This part is the fixed core of a drone's lift motor: it stands on the arm's motor base and holds bearings and stator. Datum is the base's top face, on the shaft's axis.

- Base: four M6 screws come up at (±16, ±25.5). A 32.2 mm well takes the lower bearing as pilot; a ledge in it, 0.2 mm under the outer ring, keeps the bearings from dropping out.
- Bearings: two 6002 (15 x 32 x 9), from −2 to 7 and from 29 to 38 mm, with a loose spacer between their outer rings.
- Stator: 40 mm bore, from 12 to 40 mm, 740 g, bonded. Its windings fill radii 38 to 48 from 9 mm up and need cooling air from below. Its three leads leave toward −x over the foot, in a sleeve 22 mm wide, from 3.6 to 10 mm up.
- Rotor: magnets turn outside radius 50 from 11 mm up. A 25 mm hub turns above 39 mm, under a disc at 48 mm. Four bosses under this disc reach down to 43 mm, out to radius 23.

The shaft pulls up with 250 N at most, through the outer rings. Torque peaks at 17 N m. It runs outdoors in spray. We need 80,000 a year.

Two bearings must share one axis, so a single bore of 31.98 mm runs from the foot up to a lip at 38 mm and is turned in one setting. The lip, 3 mm thick, takes the 250 N of lift from the upper outer ring. Its opening of about 27 mm clears the turning hub.

At this volume I die-cast the shape in A380 and turn only the seats. Outside, the tube is 39.94 mm for the bonded stator, above a shoulder at 12 mm that sets its height.

The foot is a 110 mm disc, 3.5 mm thick, which stays below the stator's leads and the turning magnets. That is too thin for M6 threads, so four bosses rise to 11 mm, just under the stator and inside its windings. Ten windows of 19 x 11 mm, centred 44 mm from the axis, let air up into the windings.

CAD program (CadQuery, mm):

```python
"""Stator carrier. The motor's foot and bearing tube.
z counts from the arm's axis, 44 mm below the base's top face."""

import cadquery as cq

BASE_TOP = 44
FOOT_HOLES = [(x, y) for x in (-16, 16) for y in (-25.5, 25.5)]  # four M6 on a 60 circle
STATOR_SEAT = 39.94
STATOR_Z = (56, 84)
BEARING_Z, BEARING_SIZE, BEARING_SEAT = (42, 73), (15, 32, 9), 31.98  # 6002 with C3 clearance in N7; the lower one stands out as the motor's pilot

CARRIER_LIP, CARRIER_TOP = BEARING_Z[1] + BEARING_SIZE[2], 85

z, seat_r, post_r = BASE_TOP, BEARING_SEAT / 2, STATOR_SEAT / 2
foot = [(55, z), (54.7, z + 3.5), (22, z + 3.5), (21.7, STATOR_Z[0])]
tube = [
    (post_r, STATOR_Z[0]),
    (post_r, CARRIER_TOP - 0.5),
    (post_r - 0.5, CARRIER_TOP),
    (13.4, CARRIER_TOP),
    (13.6, CARRIER_LIP),
    (seat_r, CARRIER_LIP),
    (seat_r, z + 0.5),
    (seat_r + 0.5, z),
]

body = cq.Workplane("XZ").polyline(foot + tube).close().revolve(360, (0, 0, 0), (0, 1, 0))

# the corner between foot and tube
body = body.edges().filter(lambda e: e.geomType() == "CIRCLE" and abs(e.radius() - 22) < 0.01).fillet(1.5)

posts = cq.Workplane("XY", origin=(0, 0, z + 3)).pushPoints(FOOT_HOLES).circle(12 / 2).extrude(8, taper=2)
threads = cq.Workplane("XY", origin=(0, 0, z)).pushPoints(FOOT_HOLES).circle(6 / 2).extrude(13)
slots = (
    cq.Workplane("XY", origin=(0, 0, z))
    .polarArray(44, 18, 360, 10)
    .slot2D(19, 11, 90)
    .extrude(4, taper=-4)
)

result = body.union(posts).cut(slots).cut(threads)
```
